An outrigger leg swings on this vertical pin, which must come out for repair without damage. It passes a 15 mm top plate and a 10 mm bottom plate, 295 mm over their outer faces, with 50.2 mm holes. Between them the leg's two lugs turn on it in bronze bushes of 50 mm bore; their middles lie 40 mm below the top face and 34 mm above the bottom one. The jack at the leg's end, 1,070 mm away, can push up with 37 kN. The pin must not turn in the plates, and can be held only above the top plate and below the bottom one. Mud and water reach it. 50 a year are wanted.

The plates' middles are 282.5 mm apart, so they hold the pin with 37 × 1,070 / 282.5 = 140 kN each. The upper lug's middle lies 32.5 mm from the top plate's, which bends the pin with 4.6 kN·m. At 49.92 mm diameter that is 373 MPa. Soft 42CrMo4 has too little in hand for that, so the bar is bought quenched and tempered; it then yields at 650 MPa, 1.7 times the stress.

It is turned from bar with a head 88 mm across and 8 thick, which rests on the top plate. Four M6 screws on a 70 mm circle keep the head from turning, so that wear stays in the bushes and not in the plate holes.

Below, a groove of 47 mm takes a standard 50 mm circlip. It starts 295.5 mm under the head, which leaves 0.5 mm of end play. The tip is tapered to find the holes.

The model, in FreeCAD:

```python
"""Leg pin."""

import math
import FreeCAD as App
import Part
from FreeCAD import Vector

CLEAR = {4: 4.5, 5: 5.5, 6: 6.6, 8: 9, 10: 11, 12: 13.5, 16: 17.5, 20: 22}
LEG_PIN_HEAD = (88, 70, 4)
PIN_HEAD_T = 8
CHASSIS_TOP = 555
TOP_Z = 850
LEG_PIN = 50


def polar(r, angle, centre=(0, 0)):
    return centre[0] + r * math.cos(math.radians(angle)), centre[1] + r * math.sin(math.radians(angle))


def circle_of(d, count, start=0, centre=(0, 0)):
    return [polar(d / 2, start + 360 * k / count, centre) for k in range(count)]


CIRCLIPS = {35: (33, 1.5, 1.6), 50: (47, 2, 2.15)}  # DIN 471: groove, ring, groove width


def keepers(head, centre=(0, 0)):
    """The screws that keep a pin from turning."""
    _, circle, count = head
    return circle_of(circle, count, 45 * (count > 1), centre)


d = LEG_PIN
head = LEG_PIN_HEAD
grip = TOP_Z - CHASSIS_TOP

(groove, _, width), rim = CIRCLIPS[d], head[0] / 2
r, z = d / 2 - 0.04, -grip - 0.5
profile = [(0, PIN_HEAD_T), (rim - 1, PIN_HEAD_T), (rim, PIN_HEAD_T - 1), (rim, 0), (r, 0), (r, z), (groove / 2, z), (groove / 2, z - width),
           (r, z - width), (r, z - width - 5), (r - 1, z - width - 7), (0, z - width - 7)]
wire = Part.makePolygon([Vector(x, 0, h) for x, h in profile + profile[:1]])
pin = Part.Face(wire).revolve(Vector(0, 0, 0), Vector(0, 0, 1), 360)
holes = [Part.makeCylinder(CLEAR[6] / 2, PIN_HEAD_T, Vector(x, y, 0)) for x, y in keepers(head)]
pin = pin.cut(holes)

result = pin
Part.show(result)
```
